Design the turning centre of a caster's fork, which runs between two rows of loose balls. Take the plane of the upper balls' centres as datum. The upper row has 24 balls of 8 mm at 32 mm radius; the lower has 22 of 6.35 mm at 23.5 mm radius, 9.3 mm below. Fixed parts at the centre need a 36 mm passage. Two 5 mm steel legs, 60 mm apart inside, are welded underneath. A rubber seal of 78 mm bore and 85 mm outside diameter rests on top. Mounting nuts nearby limit the diameter to 88 mm. At a kerb the upper row presses down with 4.3 kN on one side, the lower row up with 2.2 kN on the other, and 1,080 N acts sideways. It must turn endlessly in wet yards. We need 100,000 yearly, with no ground tracks.

Because the two rows have different radii, a single pressed disc can carry both. The upper balls lie in a groove on its top. Just inside, the metal rises into a ridge whose hollow underside covers the lower balls. The grooves' flanks also take the sideways load.

Groove radii are 4.2 and 3.375 mm, each 0.2 mm over its ball's, which suits tracks that are pressed and not ground. The 5 mm S235 strip welds well to the legs. After welding, only the tracks are case-hardened, so that the balls do not dent them and the welds stay tough. The fork is then zinc plated.

Outside the upper groove the disc rises as a 24° cone, a shallow cup in which the seal's foot nests. The 86 mm outside diameter clears the mounting nuts, and the 38 mm hole clears the fixed centre.

The model, in CadQuery:

```python
"""Fork base. Heights count upward from the caster's mounting face; the upper balls' centres lie at z = -10.7."""

from math import asin, atan2, cos, dist, radians, sin, tan
import cadquery as cq

HEIGHT = 144
BASE_D, BASE_T, RIM_Z = 86, 5, -10.2
BASE_HOLE, BASE_FLANK = 38, 24  # the hole's diameter; the slope, in degrees, of the cone outside the upper groove
UPPER_D = 8
UPPER_R = 32
UPPER_Z = -10.7
LOWER_D = 6.35
LOWER_R = 23.5
LOWER_Z = -20
TRACK_EASE, BALL_PLAY = 0.2, 0.02  # the tracks are a little flatter than their balls
END_PLAY = 0.1  # between the lower balls and the groove over them
UPPER_TRACK, LOWER_TRACK = UPPER_D / 2 + TRACK_EASE, LOWER_D / 2 + TRACK_EASE
TRACK_SHIFT = TRACK_EASE - BALL_PLAY
CROWN_Z = LOWER_Z + LOWER_D / 2 + END_PLAY + BASE_T
BASE_FORM = [(0, CROWN_Z - 2.5, 0), (14, CROWN_Z - 0.5, 2), (LOWER_R, LOWER_Z + END_PLAY - TRACK_EASE, -LOWER_TRACK - BASE_T),
             (UPPER_R, UPPER_Z + TRACK_SHIFT, UPPER_TRACK), (BASE_D, RIM_Z + BASE_D / 2 * tan(radians(BASE_FLANK)), 0)]


def pressed_face(form, depth):
    """The points of a line through the bends of a pressing, at this depth under its top face."""
    slopes = [atan2(b[1] - a[1], b[0] - a[0]) - asin((b[2] - a[2]) / dist(a[:2], b[:2]))
              for a, b in zip(form, form[1:])]

    def point(bend, slope):
        r, z, radius = bend
        return r + (radius + depth) * sin(slope), z - (radius + depth) * cos(slope)

    points = [point(form[0], slopes[0])]
    for bend, before, after in zip(form[1:-1], slopes, slopes[1:]):
        # start, middle and end of the arc
        points += [point(bend, slope) for slope in (before, (before + after) / 2, after)]
    return points + [point(form[-1], slopes[-1])]


def pressed_disc(form, thickness):
    """A round pressing before it is trimmed and pierced."""
    top, under = pressed_face(form, 0), pressed_face(form, thickness)
    under.reverse()

    def trace(outline, points):
        for k in range(1, len(points) - 1, 3):
            outline = outline.lineTo(*points[k]).threePointArc(points[k + 1], points[k + 2])
        return outline.lineTo(*points[-1])

    outline = trace(cq.Workplane("XZ").moveTo(*top[0]), top)
    outline = trace(outline.lineTo(*under[0]), under)
    return outline.close().revolve(360, (0, 0, 0), (0, 1, 0))


form = BASE_FORM
thickness = BASE_T
outside = BASE_D
hole = BASE_HOLE

result = (
    pressed_disc(form, thickness)
    .intersect(cq.Workplane("XY").cylinder(HEIGHT, outside / 2))
    .cut(cq.Workplane("XY").cylinder(HEIGHT, hole / 2))
)
```
